The pump of a pool robot has its motor in a watertight housing under the impeller. This part is the housing's upper end. z is up from the motor's face, on the pump's axis.
- Motor: centring collar 22 x 1.5, four M4 on a 38 circle at 45°, with a bonded sealing washer 7 x 1 under each head, shaft 8 mm; 0.78 kg hangs here, with 40 N of impeller thrust downward and 0.8 N m.
- The lower cup meets it at z 0: O-ring of 70 mean diameter, and four screw bosses on radius 44 at 0°, 90° and so on.
- The flow guide above carries the whole pump: four posts on the same radius at 45°, ending at z 3.5.
- The turning shaft must stay tight at 3 m depth (0.03 MPa), in water with fine grit.
- The impeller starts at z 29.
- Chlorinated or salt water; 30,000 a year.

Polypropylene with 30 % glass resists pool chemicals and keeps a flat face, and moulding forms seats and holes together. The plate is 3.5 thick and 78 across. Eight lobes carry the holes on radius 44, four for the cup and four for the posts, so the plate stays small between them and lets the water past.

The underside is plain where the O-ring bears; the groove can be in the cup. Water pressure helps there: 0.03 MPa on 3,850 mm² presses the two together with 115 N. The motor sits in a 22.1 recess, which centres the shaft to the seals. Its weight and the thrust make 48 N, or 12 N for each M4 screw. Their 4.3 holes lie inside the O-ring and open into the dry housing, so the sealing washers under their heads must keep the water out there.

One lip seal would be the only barrier against grit, so a boss that ends at z 13, 9.5 over the plate, takes two of 8 x 16 x 5, one over the other, with grease between. Its bore is a little under 16 and grips them. The boss ends 16 mm below the impeller.

The model, in CadQuery:

```python
"""Pump cover. The motor's face, z 0 in the brief, lies at z 174 here."""

from math import radians, tan
import cadquery as cq

DRAFT = 1
S35 = (2.8, 3.9, 7.5)
PUMP_FACE = 174
POST_R = 44


def slope(angle):
    return tan(radians(angle))


def turned(profile):
    """A profile (r, z) turned about an upright axis."""
    return cq.Workplane("XZ").polyline(profile).close().revolve(360, (0, 0, 0), (0, 1, 0))


def lobed(body, r, count, z0, z1):
    """The body with screw lobes around its rim, narrowing upward by the draft."""
    outline = (
        cq.Sketch()
        .polygon([(r - 8, -6), (POST_R + 4.8, -4.6), (POST_R + 4.8, 4.6), (r - 8, 6), (r - 8, -6)])
        .vertices(">X")
        .fillet(4.3)
    )
    lobe = cq.Workplane("XY", origin=(0, 0, z0)).placeSketch(outline).extrude(z1 - z0, taper=DRAFT)
    for k in range(count):
        body = body.union(lobe.rotate((0, 0, 0), (0, 0, 1), k * 360 / count))
    return body


def make_pump_cover():
    f, top = PUMP_FACE, PUMP_FACE + 3.5
    body = turned([
        (0, f),
        (39 + (top - f) * slope(DRAFT), f),
        (39, top),
        (10.5 + (f + 13 - top) * slope(DRAFT), top),
        (10.5, f + 13),
        (0, f + 13),
    ])
    body = lobed(body, 39, 8, f, top)

    bore = turned([(0, f), (11.05, f), (11.05, f + 1.6), (5, f + 1.6), (5, f + 3), (7.87, f + 3), (7.97, f + 12.5), (8.5, f + 13), (0, f + 13)])
    face = cq.Workplane("XY", origin=(0, 0, f))
    post_screws = face.polarArray(POST_R, 0, 360, 8).circle(S35[1] / 2).extrude(top - f)
    motor_screws = face.polarArray(38 / 2, 45, 360, 4).circle(4.3 / 2).extrude(top - f)
    return body.cut(bore).cut(post_screws).cut(motor_screws)


result = make_pump_cover()
```
